Wanted: the bearing at the end of a wiper linkage's rod, which snaps onto a steel ball and stays there. Datum: the ball's centre, in the middle of the rod's thickness.

- Ball: 12 mm, on a 9 mm neck that points down.
- Rod end: flat steel 1.5 mm thick, rounded to 22 mm across, with a 15 mm hole. A notch of 1.5 mm radius is centred on the hole's edge.
- Below: a rubber boot presses up on the part 3.5 mm under the datum, on a ring from 17 to 19.4 mm across.
- Above: free for 12 mm.
- Load: 600 N in the rod's plane. The joint swings up to a full turn each wipe, greased once for life.
- It goes on with pliers, once, and must not turn in the rod.
- Three a module, 600,000 a year.

Acetal slides well on steel and springs back after one snap. The part is moulded straight into the rod's eye: plastic fills the hole and laps 2.5 over the hole's edge on both faces, and the notch keys it against turning. The ball's centre then lies in the rod's plane, so the pull does not tilt the joint.

The seat has 0.1 of play a side. Its mouth is 11.5, so the lip stands 0.25 behind the ball and stretches by 0.25 / 5.75 = 4.3 % at the mouth. A groove 1 wide and 2 deep frees the lip as a thin, unbroken ring about 1 thick. Without the groove the whole 20 mm body would have to stretch. The shallow lip also lets the moulding strip off its core while warm, if the steel that forms the groove draws first and leaves the lip room to open. The core is as wide as the seat, 12.2, so this stretches the mouth by 0.35 / 5.75 = 6.1 %, more than the ball does. That is much for acetal, and the first mouldings must show that the lip comes off whole and springs back to 11.5.

The top is closed by a dome 9 high, which keeps grease in and water out. A shallow dimple surrounds its gate. The flat underside outside the groove is the boot's running face.

CAD program (CadQuery, mm):

```python
"""Socket."""

import math
import cadquery as cq

MOULDED_FIT = 0.1
BALL_D = 12
SOCKET_D, SOCKET_H, CAP_H, LIP = 20, 3.5, 9, 0.25  # the lip stands this far behind the ball
LIP_WALL, LIP_ROOT, LIP_LAND, LIP_GROOVE = 1.1, -1.5, 0.3, 1  # a groove frees the lip, which stretches as one ring
ROD_W = 22
ROD_T = 1.5
EYE_D, EYE_KEY = 15, 3  # hole for a socket, and the notch that keys it


def rod_eye():
    key = cq.Workplane("XY").center(EYE_D / 2, 0).circle(EYE_KEY / 2).extrude(ROD_T / 2, both=True)
    return cq.Workplane("XY").circle(EYE_D / 2).extrude(ROD_T / 2, both=True).union(key)


def cup(ball):
    """A socket with the rod's eye in it. Greased and pressed on with pliers, its lip snaps behind the ball."""
    seat, mouth, r = ball / 2 + MOULDED_FIT, ball / 2 - LIP, SOCKET_D / 2
    lip = math.sqrt(seat**2 - mouth**2)
    rim = [(mouth, -lip), (mouth, -lip - LIP_LAND), (mouth + 0.5, -SOCKET_H), (r - 0.2, -SOCKET_H), (r, -ROD_T / 2), (r, ROD_T / 2)]

    # the cap is a dome, level at its top
    dome_r = ((r - 0.2) ** 2 + (CAP_H - 2) ** 2) / (2 * (CAP_H - 2))
    half = math.atan2(CAP_H - 2, r - 0.2)
    dome_mid = (dome_r * math.sin(half), CAP_H - dome_r * (1 - math.cos(half)))

    body = (
        cq.Workplane("XZ")
        .polyline(rim + [(r - 0.2, 2)])
        .threePointArc(dome_mid, (0, CAP_H))
        .lineTo(0, seat)
        .threePointArc((seat, 0), rim[0])
        .close()
        .revolve(360, (0, 0), (0, 1))
    )
    dimple = (
        cq.Workplane("XZ")
        .polyline([(0.8, CAP_H - 0.4), (1.6, CAP_H - 0.4), (2, CAP_H), (0.8, CAP_H)])
        .close()
        .revolve(360, (0, 0), (0, 1))
    )  # dimple round the cap's gate
    groove = (
        cq.Workplane("XY")
        .workplane(offset=LIP_ROOT)
        .circle(mouth + LIP_WALL + LIP_GROOVE)
        .circle(mouth + LIP_WALL)
        .extrude(-SOCKET_H)
    )
    return body.cut(dimple).cut(groove)


rod = cq.Workplane("XY").circle(ROD_W / 2).extrude(ROD_T / 2, both=True).cut(rod_eye())

result = cup(BALL_D).cut(rod)
```
